- Holds one end of the fixed tube that carries wires through a hollow robot joint, and closes the joint's grease room there.
- Datum: the floor of a recess in the output disc, 42.6 mm across and 2.5 mm deep. "Out" is away from the joint.
- Disc: 19 mm bore, running 7.5 mm inward; a 19 × 1.5 O-ring in a corner groove round the bore; four blind M3 threads on a 32 mm circle.
- Wire tube: steel, 15.04 mm outside, 13 mm bore, tapered to 14.4 mm at its end, which must stop 1.2 mm out. This stop sets the height of an encoder ring at the far end.
- A plastic bush with a 15.2 mm socket, 2 mm deep, caps the wire way 4.5 mm out.
- Beyond the recess there is a free space 34 mm across.
- Loads: seal and bearing friction only.
- 3,000 a year.

The hub must centre the tube, stop it at a known height and press on the O-ring. All of that is round, so it is turned from 6061-T6 in bar, with four countersunk holes added.

The flange is 42 mm across and 2.2 mm thick, which leaves it 0.3 mm under the disc's face. It covers the O-ring, and its screws end in blind threads, so grease has no way out. An 18.96 mm spigot centres it in the disc's bore.

The tube is pressed into a 15 mm bore, 8.7 mm deep, with 0.04 mm of grip. The reamer stops 0.5 mm short of the floor, where the bore is 14.8 mm; the tube's tapered end passes this and lands on the floor.

On the outer side a nose 15 mm across stands 2.3 mm proud for the bush. The 13 mm way through it matches the tube, so wires meet no step.

The model, in CadQuery:

```python
"""Large tube hub. The recess floor in the output disc is at z = -74.5, and +z points into the joint. The wire tube is pressed home on the floor of its bore, which sets the height of the absolute encoder's ring."""

import math
import cadquery as cq

CLEARANCE = {2: 2.4, 2.5: 2.9, 3: 3.4, 4: 4.5, 8: 9}
SINK = 2.24  # ISO 10642 head over thread diameter
SLIP = 0.02
LEAD = 0.4  # lead-in chamfer
REAM_STOCK, REAM_SHORT = 0.1, 0.5  # on the radius, and over the floor of a blind bore
HUB_ANGLES = (45, 135, 225, 315)
HUB_SUNK, HUB_FLOOR = 0.3, 1  # under the disc's face, and behind the wire tube's end
TUBE_WALL = 1
BUSH_NOSE = 2.3
TUBE_END = 28.5


class LARGE:
    """Base, shoulder and elbow."""
    # skin
    seam = -71
    # coupling
    recess = 6
    face = seam - recess
    # strain wave gear, size 25
    spline = -67
    # motor and shaft
    tail_bearing = (15, 21, 4)
    deck = 25
    # wire tube
    tube, hub_r, hub_flange, hub_m, hub_screw_r = tail_bearing[0], 21, 2.2, 3, 16


def polar(r, angle):
    return r * math.cos(math.radians(angle)), r * math.sin(math.radians(angle))


def circle_of(r, angles):
    """Points on a circle, at the given angles."""
    return [polar(r, a) for a in angles]


def section(*corners):
    """Half section of a turned piece: corners (r, z), or (r, z, chamfer)."""
    points = []
    for before, (r, z, *cut), after in zip(corners[-1:] + corners[:-1], corners, corners[1:] + corners[:1]):
        here = cq.Vector(r, z)
        points += [here + (cq.Vector(*other[:2]) - here).normalized() * cut[0] for other in (before, after)] if cut else [here]
    return cq.Workplane("XZ").polyline([(p.x, p.y) for p in points]).close()


def reamed_to(r, floor, inward=1):
    """Corners at the end of a blind reamed bore. inward: -1 if the floor is its lower end."""
    return (r, floor - inward * REAM_SHORT), (r - REAM_STOCK, floor - inward * REAM_SHORT), (r - REAM_STOCK, floor)


def hub_spigot_r(s):
    return s.tube / 2 + 2


def hub_front(s):
    return s.face + HUB_SUNK


def hub_back(s):
    return hub_front(s) + s.hub_flange


def tube_ends(s):
    return hub_front(s) + HUB_FLOOR, s.deck + TUBE_END


s = LARGE

front, back, bore, way, floor = hub_front(s), hub_back(s), s.tube / 2, s.tube / 2 - TUBE_WALL, tube_ends(s)[0]
hub = section((way, front - BUSH_NOSE), (bore, front - BUSH_NOSE, 0.3), (bore, front), (s.hub_r, front, 0.3), (s.hub_r, back, 0.3),
              (hub_spigot_r(s) - SLIP, back), (hub_spigot_r(s) - SLIP, s.spline, LEAD), (bore, s.spline, 0.3),
              *reamed_to(bore, floor, -1), (way, floor)).revolve(360, (0, 0), (0, 1))
hub = (
    hub.copyWorkplane(cq.Workplane(cq.Plane(origin=(0, 0, front), xDir=(1, 0, 0), normal=(0, 0, -1))))
    .pushPoints(circle_of(s.hub_screw_r, HUB_ANGLES))
    .cskHole(CLEARANCE[s.hub_m], SINK * s.hub_m, 90)
)

result = hub
```
